What holds the weapon motor? This part does, on a combat robot with a spinning shell. The shell rides on the motor's 42 mm can and can drop on it with 950 N, straight down, 36.4 mm ahead of the motor's mounting face.

Measure from the floor plate's top and the robot's centreline. The motor's axis points forward, 34.4 up. Its face has a 12 mm nose, 7 long, and four M3 threads on a 25 mm circle, at 45° to the vertical. The floor has two slots 5.3 wide at 22 either side; their length will suit your part, and the floor is 3.18 thick. Behind you stand two 3.18 mm ribs, 15.5 either side, that run back along the floor. Each has a tab 8 high and 3 long, centred at axis height, and will be welded to you. Spinning parts pass 61 up; the wheel openings begin 37 either side. One a year, indoors, in steel grit.

On its own a flat upright would fail: 950 N x 36.4 mm on a foot 60 wide and 3.18 thick is 342 MPa. The two ribs take that bending, so this piece only has to hold the motor's face and pass the load into them. It can be 3.18 mm mild steel, laser cut and welded to the ribs.

It tapers from 60 wide at the foot to 42 at the top, the motor's own diameter, and ends 53 up, 8 under the spinning parts.

A 12.3 hole centres the motor's nose, with four 3.4 holes round it. The slots for the ribs' tabs lie behind the motor. As the tabs are 3 long in a 3.18 plate, they stay just below the face and the motor seats flat. Two pegs, 5 wide and 3 high, drop into the floor and do not reach its underside.

CAD program (CadQuery, mm):

```python
"""Motor upright, drawn lying flat: y is the height above the floor plate's top, x = 0 the robot's centreline, and the motor seats on the face at z = THIN."""

import math
import cadquery as cq

THIN = 3.18
PLAY = 0.3
M3_CLEAR = 3.4
PEG_W, PEG_H = 5, 3
TRACK_Z = 58.4
FACING_T = 3
CONTACT_Z = TRACK_Z - FACING_T
MOTOR_D = 42
MOTOR_NOSE_D = 12
MOTOR_PCD = 25
MOTOR_Z = CONTACT_Z - MOTOR_D / 2
MOTOR_UPRIGHT_W, MOTOR_UPRIGHT_TOP, MOTOR_UPRIGHT_H, MOTOR_UPRIGHT_FOOT = 60, 42, 53, 2
MOTOR_PEG_Y = 22
GUSSET_Y = 15.5
GUSSET_TAB = 8


def motor_holes():
    half = MOTOR_PCD / 2 * math.cos(math.radians(45))
    return [(sx * half, sy * half) for sx in (-1, 1) for sy in (-1, 1)]


half, top = MOTOR_UPRIGHT_W / 2, MOTOR_UPRIGHT_TOP / 2
outline = [
    (-half, 0),
    (half, 0),
    (half, MOTOR_UPRIGHT_FOOT),
    (top, MOTOR_UPRIGHT_H),
    (-top, MOTOR_UPRIGHT_H),
    (-half, MOTOR_UPRIGHT_FOOT),
]
pegs = (
    cq.Workplane("XY")
    .pushPoints([(MOTOR_PEG_Y, -PEG_H / 2), (-MOTOR_PEG_Y, -PEG_H / 2)])
    .rect(PEG_W, PEG_H)
    .extrude(THIN)
)
upright = (
    cq.Workplane("XY")
    .polyline(outline)
    .close()
    .extrude(THIN)
    .edges("|Z")
    .edges(">Y")
    .fillet(THIN)
    .union(pegs)
    .faces(">Z")
    .workplane(origin=(0, MOTOR_Z, 0))
    .hole(MOTOR_NOSE_D + PLAY)  # pilot for the motor's nose
    .pushPoints(motor_holes())
    .hole(M3_CLEAR)
    .pushPoints([(-GUSSET_Y, 0), (GUSSET_Y, 0)])
    .rect(THIN + PLAY, GUSSET_TAB + PLAY)  # for the gussets' tabs
    .cutThruAll()
)

result = upright
```
